Core of a tool changer's robot half. Datum: wrist-side face z 0; angles clockwise from top, seen from the tool; r is radius; mm.

- Bracket: 49.93 spigot, 3 high; M8 at r61 every 72° from 0°; 5 dowel r49, 0°.
- Hub: 93.9 across, seated at z 15.5; M5 at r41 every 36° from 0°; 4 dowel r26, 0°.
- Ten air nipples on that seat, r35 every 36° from 18°, each to a G1/4 port.
- Tool pins: 17.9 heads reaching z 8, r61 at ±36°, ±106°, 180°; bushes 21.03 × 4.
- Lock plate from z 21.65; 4 stop pin r70, 153°; M6 plunger r53, -134°.
- Sensors: -36°, z 14.7, M2.5 at z 9; 4.5°, z 14, 6.9 tongue at r74, M3.
- Contact tab, 180°: r73.5, x ±7; M3 z 10, 2.5 dowels z 3.4.
- Bending 600 N m, torsion 350 N m, 6 bar; 400 yearly.

Nearly everything here is a hole in a round plate, so I turn the disc from 6061-T6, mill both faces and the rim, and anodise it. It is 150 mm across and 21.5 thick, which keeps it 0.15 mm behind the lock plate and leaves about 4 mm on each side of a G1/4 port.

Air goes from each port through a 6 mm radial duct to a 7 mm riser under its nipple. A groove 1.1 mm deep around each riser takes a 1.5 mm face seal.

The pin pockets are 18.3 mm wide and 15.5 deep, so the heads touch only the hardened bushes pressed in above; bare aluminium would wear. The M8 heads sit in 16.5 mm counterbores with room for washers, which spread the load on the soft metal. A 3 mm relief in the wrist face keeps the seating on its outer ring and a narrow inner one.

The part in CadQuery (millimetres):

```python
"""Robot disc."""

import math
import cadquery as cq

METRIC = {
    3: (0.5, 2.5, 3.4, 6),
    5: (0.8, 4.2, 5.5, 9),
    8: (1.25, 6.8, 9, 13.5),
}
PITCH, CORE, CLEAR, SINK = ({d: row[k] for d, row in METRIC.items()} for k in range(4))
POINT = math.tan(math.radians(31))  # rise of a 118 degree drill point
DISC_R, DISC_EDGE, MOUTH = 75, 0.4, 0.3  # ports and bush seats are countersunk by MOUTH
ROBOT_T = 21.5
BORE_R, CONE_END = 20, 10
RECESS_R, RECESS_DEPTH = 25, 4.7  # centring recess, 50 H7
FLAT_R, FOOT_R = 74.2, 73.5  # port flats, flat for the contact module
PORT_ANGLES = [18 + 36 * k for k in range(10)]
PORT_D = 13.16
PORT_CORE = 11.8
PORT_Z = 10.7
PORT_THREAD, PORT_DEPTH = 10, 12.5
DUCT_D, DUCT_Z = 6, 8.2  # radial drilling, clear of the nipple's seal
MOUNT_ANGLES = [72 * k for k in range(5)]
MOUNT_M = 8
PIN_R, PIN_ANGLES = 61, [36, 106, 180, -106, -36]  # uneven, so that the tool fits one way only
DOWEL_D = 5
FOOT_M, FOOT_X, FOOT_Z, FOOT_THREAD = 3, 7, 10, 6  # screws of the module's tab
PEG_D = 2.5
PEG_HOLE = 3.5
PEG_Z = 3.4
ROBOT_MOUNT_R, ROBOT_SINK_D, ROBOT_SINK_DEPTH = 61, 16.5, 12.5
ROBOT_DOWEL_R = 49
DOWEL_OUT = 9
POCKET_D, POCKET_DEPTH = 18.3, 15.5  # clear of the pin, under its bush
DOWEL_GRIP = 0.02  # the holes that hold a dowel are reamed under size
RELIEF_IN, RELIEF_OUT, RELIEF_DEPTH = 28, 53, 3  # the wrist face bears outside the relief
RISER_D, RISER_FLOOR = 7, 7.5  # axial drilling under each nipple
FACE_RING, FACE_GROOVE_W, FACE_GROOVE_DEPTH = (10, 1.5), 2, 1.1
STOP_D, STOP_L, STOP_R, STOP_ANGLE, STOP_OUT = 4, 10, 70, 153, 4
DETENT_M = 6
DETENT_R = 53
DETENT_ANGLE = -134
JOURNAL_D = 94
HUB_SUNK = 6
HUB_M = 5
HUB_SCREW_R = 41
HUB_SINK_DEPTH = 5.5
HUB_ANGLES = [36 * k for k in range(10)]
HUB_DOWEL_R = 26
NIPPLE_R = 35
BUSH_D = 21
BUSH_L = 4
BUSH_SUNK = 0.1
TOOL_SENSOR_ANGLE, TOOL_SENSOR_Z, SENSOR_HOLE_D = -36, 14.7, 3.6  # it looks at the head of a locking pin
CLAMP_M = 2.5
CLAMP_SCREW_Z = -5.7
LOCK_SENSOR_ANGLE = 4.5
LOCK_SENSOR_Z = 14
TONGUE_W = 7
TONGUE_FLOOR = 74
HOLDER_M = 3
HOLDER_THREAD = 6


def polar(r, angle):
    return r * math.sin(math.radians(angle)), r * math.cos(math.radians(angle))


def ring(r, angles, z=0):
    return [(*polar(r, a), z) for a in angles]


def radial(angle, r, z, x=0):
    """A place on the rim, with Z pointing outward."""
    return cq.Location((0, 0, 0), (0, 0, 1), -angle) * cq.Location((x, r, z), (1, 0, 0), -90)


def underside(points):
    return [cq.Location(p, (1, 0, 0), 180) for p in points]


def at(places, tool):
    """Copies of a tool, one at each point or location."""
    return cq.Workplane().pushPoints(places).eachpoint(lambda loc: tool.val().moved(loc), True)


def turned(*points):
    """A round piece from its half section, as (radius, z)."""
    return cq.Workplane("XZ").polyline(points).close().revolve(360, (0, 0, 0), (0, 1, 0))


def hole(*steps):
    """A stepped hole down from z = 0, as (diameter, depth) from the mouth; it ends in the drill's point."""
    wall, top = [], 0
    for d, depth in steps:
        wall += [(d / 2, -top), (d / 2, -depth)]
        top = depth
    return turned((0, 0), *wall, (0, -top - POINT * steps[-1][0] / 2))


def seat(d, depth, lead):
    """A flat-bottomed bore with a 45 degree lead-in, which is lead long."""
    return turned((0, 0), (d / 2 + lead, 0), (d / 2, -lead), (d / 2, -depth), (0, -depth))


def countersink(d):
    return seat(d, 2 * MOUTH, MOUTH)


def drill_depth(m, thread):
    return round(thread + 2 * PITCH[m], 1)


def tapped(m, thread):
    return hole((m, thread), (CORE[m], drill_depth(m, thread)))


def rim_cutter(width, thickness):
    """A block that cuts a flat or a groove across the rim."""
    return cq.Workplane().box(width, 2 * thickness, 3, centered=(True, True, False))


def disc_profile(thickness, room_r, room_depth):
    """Half section of a disc from its outer face (z = 0), with the room for the hub in its mating face."""
    floor, e = thickness - room_depth, DISC_EDGE
    return [(RECESS_R + e, 0), (DISC_R - e, 0), (DISC_R, e), (DISC_R, thickness - e), (DISC_R - e, thickness),
            (room_r + e, thickness), (room_r, thickness - e), (room_r, floor), (BORE_R + e, floor), (BORE_R, floor - e),
            (BORE_R, CONE_END), (RECESS_R, RECESS_DEPTH), (RECESS_R, e)]


def disc(thickness, room_r, room_depth):
    """The blank with its bore, centring recess, flats, ten ports and the holes for the contact module."""
    flats = [radial(a, FLAT_R, thickness / 2) for a in PORT_ANGLES] + [radial(180, FOOT_R, thickness / 2)]
    ports = [radial(a, FLAT_R, PORT_Z) for a in PORT_ANGLES]
    ducts = [radial(a, FLAT_R, DUCT_Z) for a in PORT_ANGLES]
    screws = [radial(180, FOOT_R, FOOT_Z, s * FOOT_X) for s in (-1, 1)]
    pegs = [radial(180, FOOT_R, PEG_Z, s * FOOT_X) for s in (-1, 1)]
    return (
        turned(*disc_profile(thickness, room_r, room_depth))
        .cut(at(flats, rim_cutter(32, thickness)))
        .cut(at(ports, hole((PORT_D, PORT_THREAD), (PORT_CORE, PORT_DEPTH))))
        .cut(at(ports, countersink(PORT_D)))
        .cut(at(ducts, hole((DUCT_D, FLAT_R - NIPPLE_R - 1))))
        .cut(at(screws, tapped(FOOT_M, FOOT_THREAD)))
        .cut(at(pegs, hole((PEG_D, PEG_HOLE))))
    )


floor = ROBOT_T - HUB_SUNK
top = cq.Workplane("XY", origin=(0, 0, ROBOT_T))
robot = disc(ROBOT_T, JOURNAL_D / 2, HUB_SUNK)

# air comes up under each nipple
robot = robot.cut(at(ring(NIPPLE_R, PORT_ANGLES, floor), hole((RISER_D, floor - RISER_FLOOR))))
robot = robot.cut(
    cq.Workplane("XY", origin=(0, 0, floor))
    .pushPoints(ring(NIPPLE_R, PORT_ANGLES))
    .circle((sum(FACE_RING) + FACE_GROOVE_W) / 2)
    .circle((sum(FACE_RING) - FACE_GROOVE_W) / 2)
    .extrude(-FACE_GROOVE_DEPTH)
)

# the pins' heads enter bushes here
robot = robot.cut(at(ring(PIN_R, PIN_ANGLES, ROBOT_T), seat(BUSH_D, BUSH_L + BUSH_SUNK, MOUTH)))
robot = robot.copyWorkplane(top).pushPoints(ring(PIN_R, PIN_ANGLES)).hole(POCKET_D, POCKET_DEPTH)

robot = (
    robot.copyWorkplane(top)
    .pushPoints(ring(ROBOT_MOUNT_R, MOUNT_ANGLES))
    .cboreHole(CLEAR[MOUNT_M], ROBOT_SINK_D, ROBOT_SINK_DEPTH, ROBOT_T)
)
robot = robot.cut(
    at(underside(ring(HUB_SCREW_R, HUB_ANGLES)), hole((SINK[HUB_M], HUB_SINK_DEPTH), (CLEAR[HUB_M], floor)))
)
robot = robot.cut(at(underside(ring(ROBOT_DOWEL_R, [0])), hole((DOWEL_D - DOWEL_GRIP, DOWEL_OUT + 1))))
robot = robot.cut(cq.Workplane("XY").circle(RELIEF_OUT).circle(RELIEF_IN).extrude(RELIEF_DEPTH))
robot = robot.cut(
    at(
        [(0, HUB_DOWEL_R, floor), (*polar(STOP_R, STOP_ANGLE), ROBOT_T)],
        hole((STOP_D - DOWEL_GRIP, STOP_L - STOP_OUT + 1)),
    )
)
robot = robot.copyWorkplane(top).pushPoints(ring(DETENT_R, [DETENT_ANGLE])).hole(DETENT_M, ROBOT_T)

# tool sensor and its holder's screw
sensor_depth = DISC_R - PIN_R - POCKET_D / 2 + 1
robot = robot.cut(
    at([radial(TOOL_SENSOR_ANGLE, DISC_R, TOOL_SENSOR_Z)], hole((SENSOR_HOLE_D, sensor_depth)))
)
robot = robot.cut(
    at([radial(TOOL_SENSOR_ANGLE, DISC_R, TOOL_SENSOR_Z + CLAMP_SCREW_Z)], hole((CLAMP_M, sensor_depth)))
)

# groove and screw of the lock sensor's holder
holder = [radial(LOCK_SENSOR_ANGLE, TONGUE_FLOOR, LOCK_SENSOR_Z)]
robot = robot.cut(at(holder, rim_cutter(TONGUE_W, ROBOT_T)))
robot = robot.cut(at(holder, tapped(HOLDER_M, HOLDER_THREAD)))

result = robot
```
